A toy reads picture cards with a 1 g camera, and this part holds that camera behind its window. Measure from the centre of the lens's front: x sideways, y to the rear, z up.

The camera's body is 8.5 mm square and runs from y 3 to 7.8, behind a 7 mm round barrel. A flat cable, 9 mm wide, leaves through its underside, 0.7 mm in from the back.

Two 4.6 mm posts come down from the shell at x ±11, y 16.5. They end at z −4.25 and have pilot holes for 2.2 mm screws. Below them there is 8 mm of free room.

The camera must not shift sideways or backward when the toy falls off a table. The assembler brings everything up from below. 50,000 a year.

The posts end exactly level with the camera's underside, so a flat plate can do both jobs: its top face carries the camera and also meets the posts. I mould it in ABS, 2 mm thick, parted at its underside.

The plate is a narrow tongue, 14 mm wide, under the camera and widens to 28 mm at the two screws. Two short ribs stand beside the camera with 0.15 mm of room at their tops, and a rib across the back stops it moving rearward in a fall. All three are 5 mm high, enough to locate an 8.5 mm body that is then glued down.

A 9.6 × 1.4 mm slot lets the flat cable straight down through the plate, so it need not bend at the camera. The screws pass through 2.5 mm holes from below, the side from which the assembler works.

CAD program (CadQuery, mm):

```python
"""Camera bracket."""

import math
import cadquery as cq

PLATE = 2  # the plate's thickness
RIB = 1.4
DRAFT = 0.7
SMALL = dict(d=2.2, head=4.2, high=1.8, pilot=1.75, clear=2.5, boss=4.6)
CAMERA_Y = -29.5
CAMERA_W = 8.5
CAMERA_L = 7.8
BARREL_L = 3
CAMERA_POSTS = ((-11, -13), (11, -13))
FLEX_W = 9


def symmetric(half):
    """A closed outline from its right half, which runs from front to back."""
    return [*half, *[(-x, y) for x, y in reversed(half)]]


def lean(height, angle=DRAFT):
    return abs(height) * math.tan(math.radians(angle))


FLEX_Y = CAMERA_Y + CAMERA_L - 0.7


def holes(places, start, end, d):
    """Holes on straight core pins."""
    return cq.Workplane("XY", origin=(0, 0, start)).pushPoints(places).circle(d / 2).extrude(end - start)


def rib(at, root, tip, length, thick=RIB, angle=0):
    """A drafted rib from height root to height tip; length and thick hold at the tip."""
    spread = 2 * lean(tip - root)
    return (
        cq.Workplane("XY", origin=(*at, root))
        .transformed(rotate=(0, 0, angle))
        .rect(length + spread, thick + spread)
        .extrude(tip - root, taper=DRAFT)
    )


seat, side = -CAMERA_W / 2, CAMERA_W / 2 + 0.15 + RIB / 2
screws = [(x, y - CAMERA_Y) for x, y in CAMERA_POSTS]
ear_x, ear_y = screws[1]

bracket = (
    cq.Workplane("XY", origin=(0, 0, seat - PLATE))
    .polyline(symmetric([(7, 2.6), (7, 9), (ear_x + 3, ear_y - 3), (ear_x + 3, ear_y + 3)]))
    .close()
    .extrude(PLATE)
    .edges("|Z")
    .fillet(1)
)
for x in (-side, side):
    bracket = bracket.union(rib((x, BARREL_L + 1.7), seat, seat + 5, 3, angle=90))
bracket = bracket.union(rib((0, CAMERA_L + 0.1 + RIB / 2), seat, seat + 5, 2 * side))
bracket = bracket.cut(  # way for the flex
    cq.Workplane("XY", origin=(0, FLEX_Y - CAMERA_Y, seat - PLATE))
    .rect(FLEX_W + 0.6, 1.4)
    .extrude(PLATE)
)
bracket = bracket.cut(holes(screws, seat - PLATE, seat, SMALL["clear"]))

result = bracket
```
